Job: clamp the outer rings of a paired angular-contact bearing that hangs a vertical ball screw.

All heights are from the housing's top face, on the screw's axis. The bearing bore is 47 mm. The upper ring lies nominally 2 mm below the face, but the pair can be up to 0.25 mm narrow. The housing has four M5 threads on a 60 mm circle. A locknut of 32 mm diameter turns in the middle and stands 9 mm above the face. A pulley flange of 54 mm diameter turns overhead, from 15.5 mm up, so screw heads must stay below that.

The screw can push upward with 3.9 kN at peak torque. Dry, indoors, some oil mist; 30 a year.

A ring that presses on another ring is a lathe part. Spigot, rim and bore are turned in one chucking, so they run true.

The spigot reaches 2.5 mm below the rim, although the bearing lies only 2 mm down. The rim therefore stands about 0.5 mm off the housing, and a pair that is 0.25 mm narrow is still clamped.

That gap means the screws bend the cap. Its bore is free, so it resists as a ring, by hoop bending: the screws' moment over 2π, on a section 16 mm wide and 6 mm thick. Four M5 at the usual 6 kN each would give 24 kN, 8.25 mm out from the bearing ring, and about 330 MPa. Aluminium 6061-T6 yields at about 275 MPa, and normalised C45 at little over 300 MPa. The screws are therefore tightened to 4 Nm only, about 4 kN each. That gives 16 kN, still four times the ball screw's push, and about 220 MPa. Aluminium would have little margin there, so it is C45. It is blackened against rust.

The 40 mm bore leaves 4 mm round the locknut. The rim is 72 mm, enough to seat the screw heads. Their tops come to 11.5 mm, 4 mm under the pulley's flange.

CAD program (CadQuery, mm):

```python
"""Lift bearing cap."""

import cadquery as cq

CLEARANCE = {3: 3.4, 4: 4.5, 5: 5.5, 6: 6.6, 8: 9, 10: 11, 12: 13.5, 16: 17.5}
LEAD_IN = 0.5
PILOT_PLAY = 0.04
CAP_T, CAP_SPIGOT, CAP_GAP = 6, 2, 0.5
LIFT = dict(bearing=47, relief=40, cap=72, cap_circle=60, cap_screw=5)


def bearing_cap(bearing, relief, cap, cap_circle, cap_screw):
    """Its spigot presses on the outer rings, and its rim stands CAP_GAP off the housing, so that narrow rings are clamped too.
    z = 0 is the rim's underside, which lies CAP_GAP above the housing's top face."""
    bore, spigot, rim, tip = relief / 2, (bearing - PILOT_PLAY) / 2, (cap - PILOT_PLAY) / 2, -CAP_SPIGOT - CAP_GAP
    return (
        cq.Workplane("XZ")
        .polyline([(bore, tip), (spigot - LEAD_IN, tip), (spigot, tip + LEAD_IN), (spigot, 0), (rim, 0), (rim, CAP_T - LEAD_IN),
                   (rim - LEAD_IN, CAP_T), (bore, CAP_T)])
        .close()
        .revolve(360, (0, 0), (0, 1))
        .faces(">Z")
        .workplane(origin=(0, 0, CAP_T))
        .polarArray(cap_circle / 2, 45, 360, 4)
        .hole(CLEARANCE[cap_screw])
    )


result = bearing_cap(**LIFT)
```
